- Two pieces a year, one for each drive motor of a small indoor rover.
- Each ties the top of a motor to the wall beside it, so that the motor cannot rock on the studs below it.
- Datum: the first wall stud that may be used, at (0, 0); x points to the motor, y to the rear. All stud bases lie at one height.
- Wall studs: (0, 0), (0, 8), (0, 16), (0, 24) and (0, 40) mm.
- Motor studs: x = 8 and 16, y = 8, 16, 24 and 32 mm.
- Studs are 4.8 to 4.9 mm across and 1.7 mm high.
- Load when the motor stalls: 9.2 N along y and 3.3 N upward at its pinion, at x = 40 mm and 16 mm below the stud bases. The studs under the motor share it.
- Keep clear: balls and a rear wall at x below -4 mm, an electrical plug from x = 20 mm, the rover's tail at y = 44 mm.
- Pupils fit and remove it by hand, and may build on top of it.

The plate has to reach from the wall's stud row to the nearest motor row and stay out of the ball channel and off the plug. Two rows of six studs do that: 15.8 x 47.8 mm. It grips five wall studs and four motor studs. The fifth wall stud is 40 mm from the first, which gives the plate a long base against the 9.2 N that tries to turn the motor.

It is 3.2 mm high, one plate of the kit, with twelve studs on top for later building. The roof is 1.0 mm thick and the outer walls 1.5 mm. Tubes between the rows press the studs below against those walls. Five 4.6 mm holes run up through the tubes and the roof.

For two pieces, printing in resin with the studs up gives round studs and needs no tool. The studs are 4.88 mm across, 0.08 mm over their sockets, so the plate holds by friction and still comes off by hand.

The model, in build123d:

```python
"""Tie plate, studs up. Its length runs along X, which is y in the brief; the origin is the middle of the underside, at (4, 20) in the brief."""

from math import sqrt
from build123d import *

PITCH = 8.0
PLATE = 3.2
GAP = 0.2  # between neighbours
GRIP = 0.08  # of the studs, which have no barb, as they must part by hand
SOCKET, SOCKET_H = 4.8, 2.0
STUD_D, STUD_H, STUD_BORE, LEAD_IN = SOCKET + GRIP, 1.7, 3.0, 0.3
TUBE_BORE, ROOF = 4.6, 1.0
BASE = (Align.CENTER, Align.CENTER, Align.MIN)


def turned(*points):
    """The solid that an outline of (radius, z) points sweeps about Z."""
    with BuildPart() as part:
        with BuildSketch(Plane.XZ):
            Polygon(*points, align=None)
        revolve(axis=Axis.Z)
    return part.part


def stud(hollow=False):
    inner = STUD_BORE / 2 if hollow else 0
    return turned((inner, 0), (STUD_D / 2, 0), (STUD_D / 2, STUD_H - LEAD_IN), (STUD_D / 2 - LEAD_IN, STUD_H), (inner, STUD_H))


def underside(columns, rows, depth, posts=True):
    """The room under a brick, whose walls grip the studs together with pins (one row) or tubes."""
    with BuildPart() as room:
        with BuildSketch():
            Rectangle((columns - 1) * PITCH + SOCKET, (rows - 1) * PITCH + SOCKET)
            if posts:
                with GridLocations(PITCH, PITCH, columns - 1, max(rows - 1, 1)):
                    Circle((PITCH - SOCKET) / 2 if rows == 1 else PITCH / sqrt(2) - SOCKET / 2, mode=Mode.SUBTRACT)
                    if rows > 1:
                        Circle(TUBE_BORE / 2)
        extrude(amount=depth)
    return room.part


def outside(columns, rows, height):
    with BuildPart() as part:
        with BuildSketch():
            Rectangle(columns * PITCH - GAP, rows * PITCH - GAP)
        extrude(amount=height)
    return part.part


columns = 6
rows = 2
height = PLATE
holes = True

with BuildPart() as part:
    add(outside(columns, rows, height))
    add(underside(columns, rows, height - ROOF), mode=Mode.SUBTRACT)
    if rows == 1 and height > PLATE:  # webs tie the pins to the walls
        with BuildSketch(Plane.XY.offset(height - ROOF)), GridLocations(PITCH, PITCH, columns - 1, 1):
            Rectangle(1.2, SOCKET + 1)
        extrude(amount=height - ROOF - SOCKET_H, dir=(0, 0, -1))
    top = stud()
    with Locations((0, 0, height)), GridLocations(PITCH, PITCH, columns, rows):
        add(top)
    if holes:
        with GridLocations(PITCH, PITCH, columns - 1, rows - 1):
            Cylinder(TUBE_BORE / 2, height, align=BASE, mode=Mode.SUBTRACT)

result = part.part
```
